Design the plate that joins a motor to the back of a 45 mm gearbox. The datum is its joint face with the gear housing.

- Housing: 45 mm across, recess 29.5 mm, its mouth chamfered 0.5 mm. A loose washer, 5 mm inside, needs backing.
- Motor: face 6 mm behind the datum, 42 mm across, 17.5 mm boss, two M4 holes 29 mm apart. It covers the plate's back.
- M4 x 6 cap screws hold the motor, heads 7 mm across and 4 mm high.
- Four M4 case screws arrive through the housing on a 36 mm circle, 45 degrees from the motor's, and end 5 mm behind the datum.
- The motor goes on first. Its pinion then leads by 10 mm and must be centred by the time it touches gear teeth 5.7 mm inside the housing.
- The plate comes off at each motor change.
- Damp stores; 3,000 a year.

Because the motor hides the back, its screws have to go in from the gear side. Their 7.5 mm counterbores sink 4.2 mm below the joint face, so the heads clear the housing by 0.2 mm. That leaves 1.8 mm under each head and 4.2 mm of thread in the motor. The counterbores also notch the spigot's rim.

The spigot is 29.46 mm across and 5 mm long. Less its own 0.2 mm chamfer and the recess's 0.5 mm, it is centred with 4.3 mm still to go, just as the pinion meets the teeth at 10 - 5.7 = 4.3 mm. Its end also backs the washer.

The plate is turned from 11SMnPb30, with the spigot and the 17.52 mm motor pilot cut in one chucking so the pinion runs true to the gears. It is then drilled, counterbored, tapped and zinc plated, with the fits masked. The case screws enter 5 mm, which gives about 4.6 mm of full thread behind their chamfered tips, 1.15 diameters.

The model, in OpenSCAD:

```openscad
// Rear plate. Origin on the face that meets the housing.

$fn = 96;

BODY_D = 45;
PLATE_L = 6;
EDGE = 0.5;   // chamfer on outer edges
BREAK = 0.2;  // chamfer on small ones
SCREWS = 4;
SCREW_PCD = 36;
M4 = 4;
CBORE_D = 7.5;
MOUNT_ANGLE = 45;
M4_CLEAR = 4.3;
SPIGOT_D = 29.46;
REAR_SPIGOT_L = 5;
MOTOR_PILOT_D = 17.52;
MOTOR_PCD = 29;
MOTOR_CBORE_DEPTH = 4.2;  // sinks the motor's two ISO 4762 M4x6 below the joint face

eps = 0.01;

// plate, spigot and motor pilot bore in one turned profile
module body() {
    body_r = BODY_D / 2;
    spigot_r = SPIGOT_D / 2;
    pilot_r = MOTOR_PILOT_D / 2;

    rotate_extrude()
        polygon([
            [pilot_r + BREAK, -PLATE_L],
            [body_r - BREAK, -PLATE_L],
            [body_r, -PLATE_L + BREAK],
            [body_r, -EDGE],
            [body_r - EDGE, 0],
            [spigot_r, 0],
            [spigot_r, REAR_SPIGOT_L - BREAK],
            [spigot_r - BREAK, REAR_SPIGOT_L],
            [pilot_r + BREAK, REAR_SPIGOT_L],
            [pilot_r, REAR_SPIGOT_L - BREAK],
            [pilot_r, -PLATE_L + BREAK]
        ]);
}

module screw_holes() {
    for (i = [0 : SCREWS - 1])
        rotate(i * 360 / SCREWS)
            translate([SCREW_PCD / 2, 0, -PLATE_L - eps])
                cylinder(d = M4, h = PLATE_L + 2 * eps);
}

// motor screws, from inside
module motor_holes() {
    for (i = [0, 1])
        rotate(MOUNT_ANGLE + i * 180)
            translate([MOTOR_PCD / 2, 0, 0]) {
                translate([0, 0, -PLATE_L - eps])
                    cylinder(d = M4_CLEAR, h = PLATE_L + eps);
                translate([0, 0, -MOTOR_CBORE_DEPTH])
                    cylinder(d = CBORE_D, h = MOTOR_CBORE_DEPTH + REAR_SPIGOT_L + eps);
            }
}

module rear_plate() {
    difference() {
        body();
        screw_holes();
        motor_holes();
    }
}

rear_plate();
```
